This upright part joins a stacker's two forks to the plates that carry its mast rollers. Heights are from the floor with the forks down, x from the middle. The roller plates are 20 mm thick, with outer faces at x ±305, and meet its back. Four 20 mm fork knees, at x ±102 and ±270, pass through it below 200 mm and run up its back to 600. A rail, 38 mm deep and 15 high, lies along its back on the tops of the knees and the roller plates, and is welded to them and to the part. A chain anchor bar meets its back between 135 and 155 mm, within x ±92, is welded to the inner knees too, and lifts with 11 kN. The rated load is 1,000 kg, 600 mm out. The truck's legs lie below, with tops at 81. A scanner 38 mm behind the part's front face looks through at 114 mm and needs a 100° view. Each fork has a 3 mm cable, at x 231 and −141. An M18 sensor sits at (68, 112), an encoder's M5 screws at (−186 ± 38, 310) and a module's M4 screws at (186 ± 46, 310). 200 a year.

The knees carry the forks' bending moment, so the apron mainly has to hold them in line and, with the rail, pass that moment sideways to the roller plates. The weight goes to the anchor bar. I laser-cut the apron from 12 mm S355. It is 610 mm wide, flush with the roller plates' outer faces, and 554 high. Its foot at 86 mm stays 5 above the legs.

Four slots, 20.4 mm wide, run up from the foot to 200 mm. They let the knees through in one piece, so the forks don't hang on a weld across the plate's face.

The scanner needs a notch 92 mm wide: 46 mm to each side at 38 mm distance is 50°. It stops at 135, under the anchor bar. Two 10 mm slots take the fork cables.

Above the knees' slots, three windows of 110 × 200 mm take out about 6 kg. The top stands 40 mm above the knees, which leaves room to weld the rail on. The strip above the windows, 70 × 12 mm, can't do without it. The load's moment is 5.9 kN m, a quarter for each knee; over the 320 mm between this strip and the plate below the windows, that is 4.6 kN a knee. It bends the strip with 1.0 kN m between the roller plates: about 600 MPa in the strip alone, far over the yield of S355, but about 120 with the rail.

CAD program (CadQuery, mm):

```python
"""Apron. With the forks down, the pallet scanner looks out through the notch in its foot.

y runs toward the fork tips. FRONT and BACK are the truck's: FRONT points out of the apron's back, toward the mast.
"""

import cadquery as cq

CLEAR = {3: 3.4, 4: 4.5, 5: 5.5, 6: 6.6, 8: 9, 10: 11, 12: 13.5}
SINK = 2.25  # countersink over thread size
SIDES = (1, -1)
MAST_HALF = 362
MAST_WEB = 10
JUNCTION_SCREW = 46
APRON_JUNCTION = (186, 310)
LEG_X = 186
FORK_T = 6
FORK_W = 200
FORK_Z = (22, 92)
HEEL = 100
SENSOR_D = 18
FORK_WIRE = (45, 10)
FORK_WIRE_Z = 165
APRON_T = 12
APRON_TOP = 640
APRON_NOTCH = 46
LOAD_SENSOR = (68, 112)
KNEE_T = 20
KNEE_SLOT_Z = 200
KNEE_X = FORK_W / 2 - FORK_T - KNEE_T / 2
ROLLER_REACH, ROLLER_SHIM, SIDE_PLAY = 44.5, 2, 0.5
ROLLER_PLATE_T = 20
ROLLER_X = MAST_HALF - MAST_WEB - SIDE_PLAY - ROLLER_REACH
ROLLER_PLATE_X = (ROLLER_X - ROLLER_SHIM - ROLLER_PLATE_T, ROLLER_X - ROLLER_SHIM)
ANCHOR_BAR_Z = (135, 155)
HEIGHT_ENCODER_AT = (-LEG_X, 310)
ENCODER_FOOT = 38


def across(y):
    """Sketch x and z; it grows toward -y, from the apron's front face to its back."""
    return cq.Workplane("XZ", origin=(0, y, 0))


def fork_wire_slot(middle, end):
    """The tip sensor's cable comes down in it, to the underside of a fork's top."""
    x, w = FORK_WIRE
    return across(HEEL).center(middle + x, end / 2).rect(w, end).extrude(APRON_T).edges("|Y").fillet(3)


# Sketch z and x, with the holes going in from the front face
BACK = cq.Workplane("ZX", origin=(0, HEEL, 0))
HEIGHT_ENCODER_SCREWS = [(HEIGHT_ENCODER_AT[1], HEIGHT_ENCODER_AT[0] + s * ENCODER_FOOT) for s in SIDES]
APRON_SCREWS = [(APRON_JUNCTION[1], APRON_JUNCTION[0] + s * JUNCTION_SCREW) for s in SIDES]

foot, slot = FORK_Z[1] - FORK_T, KNEE_T / 2 + 0.2

notch = (
    across(HEEL)
    .rect(2 * APRON_NOTCH, 2 * ANCHOR_BAR_Z[0])
    .extrude(APRON_T)
    .edges("|Y")
    .fillet(4)
)
windows = (
    across(HEEL)
    .center(0, 470)
    .rarray(LEG_X, 1, 3, 1)
    .rect(110, 200)
    .extrude(APRON_T)
    .edges("|Y")
    .fillet(20)
)
knee_slots = (
    across(HEEL)
    .pushPoints([(s * LEG_X + k * KNEE_X, 0) for s in SIDES for k in SIDES])
    .rect(2 * slot, 2 * KNEE_SLOT_Z)
    .extrude(APRON_T)
)

apron = (
    across(HEEL)
    .center(0, (foot + APRON_TOP) / 2)
    .rect(2 * ROLLER_PLATE_X[1], APRON_TOP - foot)
    .extrude(APRON_T)
    .edges("|Y and >Z")
    .fillet(20)
    .cut(notch)
    .cut(windows)
    .cut(knee_slots)
)
for s in SIDES:
    apron = apron.cut(fork_wire_slot(s * LEG_X, FORK_WIRE_Z))

apron = apron.copyWorkplane(BACK).pushPoints([(LOAD_SENSOR[1], LOAD_SENSOR[0])]).hole(SENSOR_D)
apron = apron.copyWorkplane(BACK).pushPoints(HEIGHT_ENCODER_SCREWS).hole(5)
apron = apron.copyWorkplane(BACK).pushPoints(APRON_SCREWS).cskHole(CLEAR[4], SINK * 4, 90)

result = apron
```
